This is the visible ornament of a sprung dress clip, a silver-coloured Art Deco piece 60 to 76 mm wide and at most 65 mm high. Measured from the jaw's crosswise hinge pin, a flat 0.8 mm bracket bears on it 3.9 mm in front; its two 2.3 mm holes lie 3.4 mm either side of centre and 0.2 mm above. Four teeth land 25 mm below and 2.5 mm in front, 3.2 and 4.9 mm either side of centre; the open jaw's end strikes 5 mm above, level with the bracket's face. It holds six pointed-back glass navettes of 15 x 7 mm, five 5 x 2 mm baguettes and 186 chatons of 1.2 to 2.1 mm, none catching cloth behind. The bracket can pull with 126 N, a thumb press a navette with 30 N. We need 20,000 a year, lead-free, at most 31 g each.

At 20,000 a year, with 197 stones in each, the seats must come finished from the tool, so this is a zinc die casting, plated. The die has two halves and no slides: the bezels and the hollow arch are cored from behind, and outer walls have 2° of draft. One wall still catches: the lowest bezel leans 14.7°, but the inside of its rim flares only 14.0°, so its upper side overhangs by 0.7°, or 0.008 mm. SEAT_FLARE must go from 0.25 to 0.3, which leaves 2° of draft there, before the die is cut; the model below still has 0.25.

Chatons sit in 90° cones 0.1 mm wider than the stone, with cast beads between them. Navettes rest on a 45° ledge inside a rim. Their girdles lie 2.8 mm over the back and their points reach 2.5 mm down, so 0.3 mm remains before cloth could touch them.

The back is hollow, of 130 mm radius, with a flat pad for the bracket. Zinc solders badly, so two 2.2 mm studs pass through the holes and are spun into 3 mm heads. At 126 N they see 126/(2 x 4.15) = 15 MPa. The teeth land on the solid back of the middle upper bezel.

The model, in build123d:

```python
"""Body. With its studs closed, or as cast.

It lies face up: y runs up the ornament and z to the front. The hinge pin's axis is at y = 22.8, z = 4.3.
"""

from itertools import combinations, pairwise
from math import acos, cos, dist, radians, sin, sqrt, tan
from build123d import *
from build123d.topology import SkipClean

MARQUISE_L = 15
MARQUISE_W = 7
GIRDLE = 0.3
LEDGE = 1.5
BAGUETTE_KEEL = 0.6
BAGUETTES = 5
CHATONS = {5: 1.2, 9: 1.5, 12: 1.8, 15: 2.1}  # PP size: diameter
CULET = 0.15  # radius of a chaton's blunted point
PLAY = 0.05  # between a stone and its sloping seat, for plating and glue
DOME, APEX = 130, Vector(0, 19, 8.7)  # radius and highest point of the hollow back
DOME_CENTRE = APEX - (0, 0, DOME)
DRAFT = 2  # on the outer walls and piercings
GRAIN, GRAIN_H, GRAIN_PITCH = 0.2, 0.16, 0.45  # radius, height and pitch of the milgrain that rims each band and bezel; its grains are pyramids
BEAD = 0.25  # radius of the beads between the stones
BEZEL_RIM, GIRDLE_Z = 0.8, 2.8  # wall round a marquise, and the stone's height over the back
LIP_H, LIP_OUT = 0.35, 0.7  # the wall's top: its height over the girdle, and how far its milgrain reaches beyond the stone
SEAT_FLARE = 0.25  # slope of the wall's inside, so that the tilted bezels leave the die; the lowest one needs 0.3
BEZELS = [(0, 0, 0), (17.5, -0.4, 0), (-17.5, -0.4, 0), (9.1, -7.6, -5), (-9.1, -7.6, 5), (0, -14.8, 0)]  # x, y, turn
ARCH_Y, ARCH_Z, ARCH_R, ARCH_W, ARCH_DRAFT = 8.6, 9.9, 4.6, 8, 5
CHANNEL_R, CHANNEL_W, BAGUETTE_PITCH = 4.3, 5.15, 28
ARCH_WALL = 2  # cored from behind
SCROLL = (-1.8, 14.7)  # centre
PAD_RADII, PAD_W, PAD_Y, PAD_Z = (7.1, 14.4), 15, 20.5, 8.2  # flat pad for the bracket, and the jaw's stop
STUD_X, STUD_Y, STUD_D, STUD_HOLE, HEAD_D, HEAD_H = 3.4, 23, 2.2, 2.3, 3, 0.5
BRACKET_T = 0.8


def flipped(points):
    return [p and (-p[0], *p[1:]) for p in points]


def mirrored(crown, outline, rows):
    return (-crown[0], *crown[1:]), flipped(outline), [(flipped(line), sizes) for line, sizes in rows]


SCROLL_INNER = (
    (*SCROLL, DOME, 2.1),
    [(-8.2, 14.5), (-6.5, 19.8), (-1.9, 21.6), (3.7, 18.1), (3, 11.8), None, (3, 9.9), (6.1, 12.6), (6.9, 16.3),
     (4.3, 22.3), (-2, 24.4), (-9.5, 21.9), (-12.2, 14.1), (-10.2, 14.1)],
    [([(-10, 16), (-9.2, 18.6), (-7.7, 20.6)], [15, 15, 12]), ([(-6, 21.9), (0.4, 22.5), (4.6, 19.1)], [9] * 7),
     ([(5.2, 17.4), (5.4, 15.7), (5.2, 14)], [9] * 3)])
SCROLL_MIDDLE = (
    (*SCROLL, 60, 3.1),
    [(-15.3, 14.6), (-11, 23.2), (-2, 26.7), (6.3, 23.3), (9.6, 16), (8.5, 11.3), (4.9, 7.7), None, (3.2, 7.5), None, (3.2, 10.6),
     (5.7, 12.8), (6.5, 16.3), (4, 22), (-2, 23.9), (-9, 21.4), (-11.8, 13.9), (-13.6, 14.1)],
    [([(-13.4, 15.9), (-12.8, 18.5)], [15, 12]), ([(-11.5, 20.7), (-6.3, 24.6), (0.1, 25.2)], [12] * 7),
     ([(2.5, 24.4), (6.2, 21.4), (7.9, 17.4)], [12] * 5), ([(8, 15), (7, 11.8), (5.4, 9.7)], [12] * 4)])
SCROLL_OUTER = (
    (*SCROLL, 32, 4),
    [(-16, 14.9), (-1.8, 29.4), (12.6, 14.7), (11.5, 9.8), (8, 5.6), None, (8.2, 4.7), None, (5.9, 3.2), None, (2.9, 4), None, (2.9, 8), None, (4.7, 8), None,
     (5.2, 7.3), (9, 11.1), (10.1, 16), (6.7, 23.7), (-2, 27.2), (-7, 26.3), (-11.4, 23.6), None, (-10.8, 22.9), (-13.6, 19.2), (-14.9, 14.8), None],
    [([(-6.5, 27.5), (-1.5, 28.3), (3.2, 27.3)], [5] * 7), ([(4.9, 26.5), (9.3, 22.3), (11.4, 15)], [5] + [9] * 7),
     ([(11.1, 13.3), (9.7, 9.6), (6.9, 6.8)], [9, 12, 12, 12, 12]), ([(5.3, 5.3)], [15])])
WING_CROWN = (13, -13, 70, 3.7)
WING_EDGE = [(15.4, 11.1), (25.4, 8), (33.7, 0.2), (34.1, -1.6), (33.7, -3.4), None, (32.1, -2.7), None, (32.3, -1.2), (25.2, 5.3), (16, 8.1)]
WING_ROWS = [([(16.8, 9.4), (20.3, 8.8), (24.1, 7.2)], [12, 9, 9, 9, 9]), ([(25.7, 6.2), (29.5, 3.5), (32.6, 0.1)], [5] * 7)]
RIGHT_WING = (  # with the spur that leans on the scroll
    WING_CROWN,
    WING_EDGE + [(12.6, 7.3), (10, 6.2), None, (9.8, 6.7), (12.2, 9), (13.3, 12.6), None, (12, 12.9), None, (12.1, 14.6), (14.6, 13.1)],
    WING_ROWS + [([(14.8, 9.2)], [12]), ([(13.1, 8.5)], [5]), ([(14.3, 11)], [9])])
LEFT_WING = mirrored(  # runs on under the arch
    WING_CROWN,
    WING_EDGE + [(13.9, 7.8), (11.8, 7.3), None, (11.9, 6.3), None, (8.3, 4.9), None, (8.2, 6.4), None, (3.2, 6), None, (3.2, 10),
                 (8, 10.3), (12.4, 11.6), None, (13.1, 11), None],
    WING_ROWS + [([(13.8, 9.3), (10, 9.1), (6, 8.4)], [15] * 4), ([(10, 7.1)], [12])])
LEAF = (  # inner row of the wing and first scallop, round the outer marquise
    (19, -0.5, 55, 2.7),
    [(4.3, 3.1), (11.3, 6.5), (16, 7.5), (24.8, 4.8), (31.6, -1.5), None, (33.2, -3.1), (31.5, -3.3), (30, -4), (26.7, -6), (23, -7.2),
     (20.7, -7.5), (18.4, -7.5), None, (17.5, -5.5), (22.8, -4), (27, -0.1), (17.9, 4.7), (7.7, 0.4), None],
    [([(8, 3), (12.5, 5.3), (17.3, 6)], [12] * 5), ([(19.3, 5.8), (24.1, 3.9), (28.4, 0.2)], [9] * 5 + [12]), ([(30.1, -1.9)], [15]),
     ([(27.7, -1.6), (26.2, -2.9), (23.6, -4.7)], [9, 9, 5, 5]), ([(28.5, -3.1), (26.3, -5), (23, -6.1)], [9, 9, 5, 5, 5]), ([(20.8, -6.1), (19.1, -6.4)], [9, 5])])
SCALLOP = (
    (14, -5, 30, 3.1),
    [(9, -13.1), (14.6, -11.4), (18.7, -7.1), None, (23, -6.9), (24.2, -8.7), (23.5, -10.6), (18.9, -13.5), (13.4, -14.8), (11.2, -14.3)],
    [([(22.4, -8.8)], [15]), ([(20.1, -8.4), (18, -10.3), (15.9, -11.8)], [12, 12, 9, 5]), ([(21.2, -10.7), (19.2, -12), (16.4, -13.2)], [12, 9, 9, 5]),
     ([(14.5, -13.2), (12.5, -13.5)], [12, 5])])
POINT_SIDE = [(9.7, -13.3), (11.4, -14.1), (13.6, -14.5), (14.2, -16.9), (12.8, -19.2), None, (5.3, -23.1), (3.1, -24.6), (1.3, -26.8)]
POINT_ROWS = [([(11.3, -15.5), (7.3, -19.2), (1.9, -21.4)], [9] * 7), ([(12.8, -16.6), (11.5, -18.3)], [12, 12]),
              ([(9.8, -19.6), (6.1, -21.5), (2.9, -23.3)], [5] * 6), ([(1.3, -23.2)], [9])]
POINT = (
    (0, -13, 50, 2.8),
    POINT_SIDE + [(0, -27.5)] + flipped(POINT_SIDE[::-1]) + [None, (-10.2, -14.8), (0, -20.2), (10.2, -14.8), None],
    POINT_ROWS + [(flipped(line), sizes) for line, sizes in POINT_ROWS] + [([(0, -21.7)], [9]), ([(0, -25)], [15])])
BANDS = [SCROLL_INNER, SCROLL_MIDDLE, SCROLL_OUTER, RIGHT_WING, LEFT_WING, LEAF, mirrored(*LEAF), SCALLOP, mirrored(*SCALLOP), POINT]
SIDE_TIES = [([(16, 7.7), (25, 5), (32.6, -2.2)], 1.3, 1.15), ([(7, -0.3), (10.5, -0.3)], 1.2, 2.2), ([(4, -2.4), (5.2, -5)], 3, 2.2),
             ([(14.2, -3), (13, -5.4)], 3, 2.2), ([(5.3, -9.8), (4, -12.2)], 3, 2.2)]
WEBS = [([(side * 14.6, -11), (side * 16.5, -9.5), (side * 18.6, -7)], 1.4, 2) for side in (1, -1)] + [
    ([(-4.5, 3.1), (0, 4), (5, 3)], 1.3, 2.4), ([(7.6, 5.2), (11, 7.9)], 1.4, 1.5)]
TIES = WEBS + SIDE_TIES + [(flipped(line), *sizes) for line, *sizes in SIDE_TIES] + [
    ([(7.7, 4.7), (12, 6.9), (16.8, 7.8)], 1.1, 1.1), ([(-11.4, 6.9), (-14, 7.6), (-16.8, 7.8)], 1.4, 1.1),
    ([(-2.4, -6.9), (2.4, -6.9)], 1.4, 2.2), ([(0, -18.3), (0, -20.6)], 4.5, 1.7),
    ([(-11.5, 22.8), (-2, 26.9), (6.7, 23.3)], 1.1, 1.4), ([(5.9, 24), (9.8, 16), (3.8, 7.2)], 1.3, 1.7)]


def path(points):
    """A line through two points, or an arc through three."""
    return Edge.make_three_point_arc(*points) if len(points) == 3 else Edge.make_line(*points)


def outlined(points):
    """The face inside an outline of lines and arcs."""
    corners = points[::2]
    face = Face(Wire([path([p for p in side if p is not None]) for side in zip(corners, points[1::2], corners[1:] + corners[:1])]))
    return face if face.normal_at().Z > 0 else -face


def bar(points, width):
    """A face of even width along a line or arc."""
    line = path(points)
    left, right = ([line @ t + (line % t).cross(Vector(0, 0, side * width / 2)) for t in (0, 0.5, 1)] for side in (1, -1))
    if len(points) == 2:
        left[1] = right[1] = None
    return outlined([*left, None, *right[::-1], None])


def spaced(points, sizes):
    """Centre and seat radius of each stone of a row, with even gaps between them."""
    radii = [CHATONS[size] / 2 + PLAY for size in sizes]
    if len(sizes) == 1:
        return [(Vector(points[0]), radii[0])]
    line, steps = path(points), [a + b for a, b in pairwise(radii)]
    gap = (line.length - sum(steps)) / len(steps)
    return [(line @ ((sum(steps[:k]) + k * gap) / line.length), r) for k, r in enumerate(radii)]


def on_ball(x, y, centre, radius):
    """The plane that touches a ball from above at x, y."""
    normal = Vector(x - centre.X, y - centre.Y, sqrt(radius**2 - (x - centre.X) ** 2 - (y - centre.Y) ** 2))
    return Plane(centre + normal, x_dir=(normal.Z, 0, -normal.X), z_dir=normal)


def crowned(x, y, radius, height):
    """Centre and radius of a crown's ball."""
    return on_ball(x, y, DOME_CENTRE, DOME).offset(height - radius).origin, radius


def ball(centre, radius):
    return Pos(centre) * Rot(0, 90, 0) * Solid.make_sphere(radius)


def drafted(face, z, down=5, up=5):
    """An upright prism that has this outline at height z and narrows toward the front."""
    with BuildPart() as prism:
        extrude(Pos(0, 0, z - down) * face, down + up, dir=(0, 0, 1))
        draft(prism.faces() - prism.faces().filter_by(Plane.XY), Plane.XY.offset(z), DRAFT)
    return prism.part


def strip(face, centre, radius):
    """A strip of the body with its face on a ball."""
    heights = [on_ball(v.X, v.Y, centre, radius).origin.Z for v in face.outer_wire().positions([k / 24 for k in range(24)])]
    low, high = min(heights), max(heights)
    with BuildPart() as part:
        add(drafted(face, (low + high) / 2, (high - low) / 2 + 3, (high - low) / 2 + 0.5))
        add(ball(centre, radius), mode=Mode.INTERSECT)
    return part.part


def pave(crown, outline, rows):
    """A band's chatons (PP size, place), and the places of the beads that stand in pairs between neighbours."""
    place = lambda p: on_ball(p.X, p.Y, *crowned(*crown)).location
    stones, face, beads = [stone for row in rows for stone in spaced(*row)], outlined(outline), []
    for (a, ra), (b, rb) in combinations(stones, 2):
        half, reach = (b - a).length / 2, (ra + rb) / 2 + BEAD + 2 * PLAY
        across = (b - a).normalized().cross(Vector(0, 0, 1)) * sqrt(max(reach**2 - half**2, 2 * BEAD**2))
        middle = (a + b) / 2 + (b - a).normalized() * (ra - rb) / 2
        for p in (middle + across, middle - across) if half < reach + BEAD else ():
            clear = all((p - c).length > r + BEAD + PLAY for c, r in stones + [(q, 1.2 * BEAD) for q in beads])
            if clear and face.is_inside(p) and face.outer_wire().distance_to(p) > GRAIN + BEAD + PLAY:
                beads.append(p)
    return list(zip([size for _, sizes in rows for size in sizes], [place(c) for c, _ in stones])), [place(p) for p in beads]


PAVE = [pave(*band) for band in BANDS]
CHATON_PLACES = {pp: [place for stones, _ in PAVE for size, place in stones if size == pp] for pp in CHATONS}
BEAD_PLACES = [place for _, beads in PAVE for place in beads]
MARQUISE_PLACES = [on_ball(x, y, DOME_CENTRE, DOME + GIRDLE_Z).location * Rot(0, 0, turn) for x, y, turn in BEZELS]
BAGUETTE_PLACES = [Pos(0, ARCH_Y, ARCH_Z) * Rot((k - (BAGUETTES - 1) / 2) * BAGUETTE_PITCH, 0, 0) * Pos(0, 0, CHANNEL_R) for k in range(BAGUETTES)]
LENS_R = (MARQUISE_L**2 + MARQUISE_W**2) / (4 * MARQUISE_W)  # a marquise is the overlap of two circles
LENS_Y = LENS_R - MARQUISE_W / 2


def lens(grow, steps=2):
    """Points round a marquise's outline, moved outward by grow; steps to a side."""
    radius = LENS_R + grow
    half = acos(LENS_Y / radius)
    side = [(radius * sin(a), radius * cos(a) - LENS_Y) for a in (half * (2 * k / steps - 1) for k in range(steps))]
    return side + [(-x, -y) for x, y in side]


def navette(section):
    """A solid with a marquise's outline; its section is a list of (size beyond the girdle, z), from the bottom up."""
    with BuildPart() as disc:
        with BuildSketch(Plane.YZ.shift_origin((0, LENS_Y, 0))):
            Polygon((0, section[0][1]), *[(LENS_R + grow, z) for grow, z in section], (0, section[-1][1]), align=None)
        revolve(axis=Axis((0, LENS_Y, 0), (0, 0, 1)))
    return disc.part & Rot(0, 0, 180) * disc.part


def marquise_seat():
    """The ledge that a marquise is glued on, and the wall round its girdle."""
    under, over = LEDGE + 0.6, GIRDLE + 1
    return navette([(PLAY - under, -under), (PLAY, 0), (PLAY + SEAT_FLARE * over, over)])


def seen_from_front(place, points):
    return [tuple((place * Pos(p)).position)[:2] for p in points]


def bezel(place):
    girdle = place * Pos(0, 0, GIRDLE)
    with BuildPart() as part:
        add(drafted(outlined(seen_from_front(girdle, lens(BEZEL_RIM))), girdle.position.Z))
        split(bisect_by=Plane(girdle).offset(LIP_H), keep=Keep.BOTTOM)
    return part.part


def bezel_opening(place):
    """The open back of a bezel; it widens toward the back, where it is cored from."""
    ledge = place * Pos(0, 0, -LEDGE)
    return drafted(outlined(seen_from_front(ledge, lens(-LEDGE))), ledge.position.Z, 4, 2)


def barrel(radius, width):
    """The arch's shape: half a drum on a drafted foot, with sloping cheeks."""
    foot, rise = 3, radius + 1
    lean, cheek = foot * tan(radians(DRAFT)), tan(radians(ARCH_DRAFT))
    with BuildPart() as part:
        with BuildSketch(Plane.YZ):
            add(outlined([(radius, 0), (0, radius), (-radius, 0), None, (-radius - lean, -foot), None, (radius + lean, -foot), None]))
        extrude(amount=width, both=True)
        with BuildSketch(Plane.XZ):
            side = [(width / 2 + rise * cheek, -rise), (width / 2 - rise * cheek, rise)]
            Polygon(*side, *flipped(side[::-1]), align=None)
        extrude(amount=2 * radius, both=True, mode=Mode.INTERSECT)
    return Pos(0, ARCH_Y, ARCH_Z) * part.part


def arch_core():
    core = barrel(ARCH_R - ARCH_WALL, ARCH_W - 2 * ARCH_WALL)
    return core.fillet(0.6, [edge for edge in core.edges() if edge.center().Z > ARCH_Z - 2 and edge.length < 10 and abs(edge.center().X) > 1])


def channel():
    """One vee for each baguette, between the arch's rails."""
    half = CHANNEL_R * tan(radians(BAGUETTE_PITCH / 2))
    corners = [place * Pos(0, y, z) for place in BAGUETTE_PLACES for y, z in ((half, 0), (0, -BAGUETTE_KEEL - PLAY))]
    corners.append(BAGUETTE_PLACES[-1] * Pos(0, -half, 0))
    floor = [(c.position.Y, c.position.Z) for c in corners]
    with BuildPart() as cutter:
        with BuildSketch(Plane.YZ):
            Polygon((floor[0][0] + 1, floor[0][1]), (ARCH_Y + ARCH_R, ARCH_Z + 2 * ARCH_R), (ARCH_Y - ARCH_R, ARCH_Z + 2 * ARCH_R),
                    (floor[-1][0] - 1, floor[-1][1]), *floor[::-1], align=None)
        extrude(amount=CHANNEL_W / 2, both=True)
    return cutter.part


def chaton_seat(pp):
    """A cone of 90 degrees for a chaton of this PP size."""
    top = CHATONS[pp] / 2 + 2 * PLAY
    return Pos(0, 0, CULET - CHATONS[pp] / 2 - PLAY) * Solid.make_cone(CULET, top, top - CULET)


def milgrain(faces):
    """Places for its grains, evenly spaced just inside the edges of each face, where seats and beads leave room."""
    taken = [(tuple(place.position), CHATONS[pp] / 2 + PLAY) for pp, places in CHATON_PLACES.items() for place in places]
    taken += [(tuple(place.position), BEAD) for place in BEAD_PLACES]
    for face in faces:
        border = face.outer_wire()
        for edge in border.edges():
            count = int(edge.length / GRAIN_PITCH)
            for t in ((k + 0.5) / count for k in range(count)):
                normal = face.normal_at(edge @ t)
                across = normal.cross(edge % t) * (GRAIN + PLAY / 2)
                for p in (tuple(edge @ t + side * across) for side in (1, -1)):
                    if face.distance_to(p) < 0.01 and border.distance_to(p) > GRAIN and all(dist(p, c) > r + GRAIN for c, r in taken):
                        taken.append((p, GRAIN))
                        yield Plane(p, x_dir=edge % t, z_dir=normal).location


def pad(closed):
    """The bracket's pad and its two studs: as cast, or swollen into their holes with their ends spun over."""
    cast_l = (BRACKET_T * STUD_HOLE**2 + HEAD_H * HEAD_D**2) / STUD_D**2
    with BuildPart() as part:
        with BuildSketch(Plane.XY.offset(PAD_Z)):
            with Locations(SCROLL):
                Circle(PAD_RADII[1])
                Circle(PAD_RADII[0], mode=Mode.SUBTRACT)
            with Locations((0, PAD_Y)):
                Rectangle(PAD_W, PAD_RADII[1], align=(Align.CENTER, Align.MIN), mode=Mode.INTERSECT)
        extrude(amount=APEX.Z - PAD_Z + 1)
        add(ball(DOME_CENTRE, DOME + 0.3), mode=Mode.INTERSECT)
        with Locations((-STUD_X, STUD_Y, PAD_Z), (STUD_X, STUD_Y, PAD_Z)):
            Cylinder((STUD_HOLE if closed else STUD_D) / 2, BRACKET_T if closed else cast_l, align=(Align.CENTER, Align.CENTER, Align.MAX))
            if closed:
                with Locations((0, 0, -BRACKET_T - HEAD_H / 2)):
                    Cylinder(HEAD_D / 2, HEAD_H)
    return part.part


closed = True

bead = ball((0, 0, -BEAD / 3), BEAD)
grain = ConvexPolyhedron([(0, 0, GRAIN_H), *[place.position - (0, 0, PLAY / 2) for place in PolarLocations(GRAIN, 4)]])
with BuildPart() as body:
    add([strip(outlined(outline), *crowned(*crown)) for crown, outline, _ in BANDS])
    add([strip(bar(line, width), DOME_CENTRE, DOME + height) for line, width, height in TIES])
    add([bezel(place) for place in MARQUISE_PLACES] + [barrel(ARCH_R, ARCH_W)])
    add([ball(DOME_CENTRE, DOME), arch_core(), channel()], mode=Mode.SUBTRACT)
    add([place * marquise_seat() for place in MARQUISE_PLACES], mode=Mode.SUBTRACT)
    add([bezel_opening(place) for place in MARQUISE_PLACES], mode=Mode.SUBTRACT)
    crowns = [face for face in body.faces().filter_by(GeomType.SPHERE) if face.radius < DOME + 1 and face.normal_at().Z > 0]
    lips = [place * Pos(0, 0, GIRDLE + LIP_H) * outlined(lens(LIP_OUT)) for place in MARQUISE_PLACES]
    add(pad(closed))
    with SkipClean():
        add([place * chaton_seat(pp) for pp, places in CHATON_PLACES.items() for place in places], mode=Mode.SUBTRACT, clean=False)
        add([place * bead for place in BEAD_PLACES] + [place * grain for place in milgrain(crowns + lips)], clean=False)

result = body.part
```
